A cassette of wafers sits off-centre in a dryer's rotor, which turns at up to 3,200 rpm. This part balances the rear end of the loaded rotor.

- Datum: the rotor's axis and the flat rear face of its end plate, 300 mm across and of 17-4PH. The plate is aged after welding.
- Balance needed: about 18 kg mm, centred on the side away from the cassette's foot. A small trim weight makes up the rest.
- On that centre line, 122 mm from the axis, the trim weight's M6 screw comes 0.9 mm through the plate.
- A drive plate covers the end plate out to 89 mm radius.
- The bowl's fixed back is 16.5 mm behind the end plate. Stay 5 mm clear of it.
- It must never come loose, and it meets deionised water and nitrogen at up to 70 °C.
- We build 150 rotors a year, with one in each.

Balance is mass times radius, so I put the metal far out, where little is needed. The weight is a flat ring segment from 95 to 133 mm radius, 43° wide, cut from 6.35 mm plate. Its mass is about 0.158 kg and its centre lies 112 mm out: 0.158 × 112 = 17.7 kg mm.

It clears the drive plate by 6 mm and the bowl's back by 10 mm.

At 3,200 rpm it pulls outward with 0.0177 × 335² = 2.0 kN. I weld it to the end plate rather than trust screws. Along its 238 mm of edge that is only 8 N/mm. It is of 17-4PH like the plate, so the joint is aged as one metal and does not corrode.

A 6.6 mm hole makes room for the tip of the trim screw, so the segment lies flat. Its corners are rounded to 5 mm. Laser cutting gives the whole shape; tumbling takes off the burrs before welding.

CAD program (build123d, mm):

```python
"""Counterweight. Behind the end plate, it balances the rear end of the loaded rotor with about 18 kg mm."""

from math import cos, radians, sin
from build123d import *

Z = Vector(0, 0, 1)
CUT = Mode.SUBTRACT
PLATE_1_4 = 6.35
CLEAR = {3: 3.4, 4: 4.5, 5: 5.5, 6: 6.6, 8: 9, 10: 11}


def polar(radius, angle, z=0):
    return Vector(radius * cos(radians(angle)), radius * sin(radians(angle)), z)


def facing(at, out, across=None):
    """The place of a piece whose z points along out, and whose x along across."""
    return Location(Plane(at, x_dir=across, z_dir=out))


WEIGHT_R, WEIGHT_SWEEP, TRIM_WEIGHT_AT = (95, 133), 43, polar(122, 270)


def boss(d, places, along, length, mode=Mode.ADD):
    with Locations(*[facing(at, along) for at in places]):
        Cylinder(d / 2, length, align=(Align.CENTER, Align.CENTER, Align.MIN), mode=mode)


def drill(d, places, along, depth):
    boss(d, places, along, depth, CUT)


def outline(corners, plane=Plane.XY):
    with BuildSketch(plane) as sketch:
        with BuildLine():
            Polyline(*corners, close=True)
        make_face()
    return sketch.sketch


def wrap(radius, thick, zs, start, sweep_angle):
    """A sheet curved about z, from the angle start."""
    section = outline([(radius, zs[0]), (radius + thick, zs[0]), (radius + thick, zs[1]), (radius, zs[1])], Plane(Rot(0, 0, start) * Location(Plane.XZ)))
    revolve(section, Axis.Z, sweep_angle)


with BuildPart() as weight:
    wrap(WEIGHT_R[0], WEIGHT_R[1] - WEIGHT_R[0], (0, -PLATE_1_4), 270 - WEIGHT_SWEEP / 2, WEIGHT_SWEEP)
    fillet(weight.edges().filter_by(Axis.Z), 5)
    drill(CLEAR[6], [TRIM_WEIGHT_AT], -Z, PLATE_1_4)

result = weight.part
```
